Two identical pieces, back to back, form the smooth pulley of a belt tensioner; that makes 300,000 a year. Datum: the pulley's axis and the belt's mid-plane, where the two meet.

The belt is 21.4 mm wide, wanders 1.5 mm each way, runs at up to 40 m/s and loads the pulley with up to 550 N. It must not be bent round less than 65 mm. The bearing's outer ring is 40 mm across and 12 wide, centred on the mid-plane, and each piece must centre on it. A flat retainer flange, 68 mm across, lies against each piece's outer side. Three 5 mm rivets at radius 29 go through everything. A spanner hexagon on the arm has its axis 51 mm from the pulley's, and the spanner needs 13 mm round it.

Water, salt and grit get everywhere here.

The spanner limits the radius to 38 mm, so I make the pulley 75 mm across, well above the belt's 65. Each half carries 12.5 mm of the face, 25 mm together, which covers the belt and its wander.

At 300,000 a year this is a pressing in 1.5 mm DC01: a flat web with a drawn rim. Back to back, the webs give 3 mm of steel exactly under the middle of the belt, so its load does not tilt the bearing. The 40.02 mm bore centres each half on the outer ring, and stays bare while the rest is painted.

The outer corner is coined to 0.3 mm, which leaves only a narrow seam under the belt. Inside, the bend radius of 0.8 mm leaves the web flat to radius 35, enough for the retainer. The 5.2 mm rivet holes are pierced after drawing, so they don't stretch.

CAD program (OpenSCAD, mm):

```openscad
// Pulley half.

$fn = 96;

PULLEY_D = 75;
PULLEY_W = 25;
SHEET = 1.5;
BEND_R = 0.8;  // inside of the bends
SEAM_R = 0.3;  // the halves' outer corners are coined, which closes the seam
BEARING_D = 40;
HALF_BORE = BEARING_D + 0.02;  // centres each half on the outer ring
RIVETS = 3;
RIVET_R = 29;
RIVET_HOLE = 5.2;

EPS = 0.01;

// Half section of a disc with a rounded lower edge
module disc_section(r, h, fillet) {
    hull() {
        square([r - fillet, h]);
        translate([0, fillet]) square([r, h - fillet]);
        translate([r - fillet, fillet]) circle(fillet, $fn = 32);
    }
}

module inside() {
    translate([0, SHEET])
        disc_section(PULLEY_D / 2 - SHEET, PULLEY_W / 2 - SHEET + EPS, BEND_R);
}

difference() {
    rotate_extrude($fn = 180)
        difference() {
            disc_section(PULLEY_D / 2, PULLEY_W / 2, SEAM_R);
            inside();
            translate([-EPS, -EPS])
                square([HALF_BORE / 2 + EPS, PULLEY_W / 2 + 2 * EPS]);
        }

    for (i = [0 : RIVETS - 1])
        rotate(i * 360 / RIVETS)
            translate([RIVET_R, 0, -EPS])
                cylinder(d = RIVET_HOLE, h = SHEET + 2 * EPS);
}
```
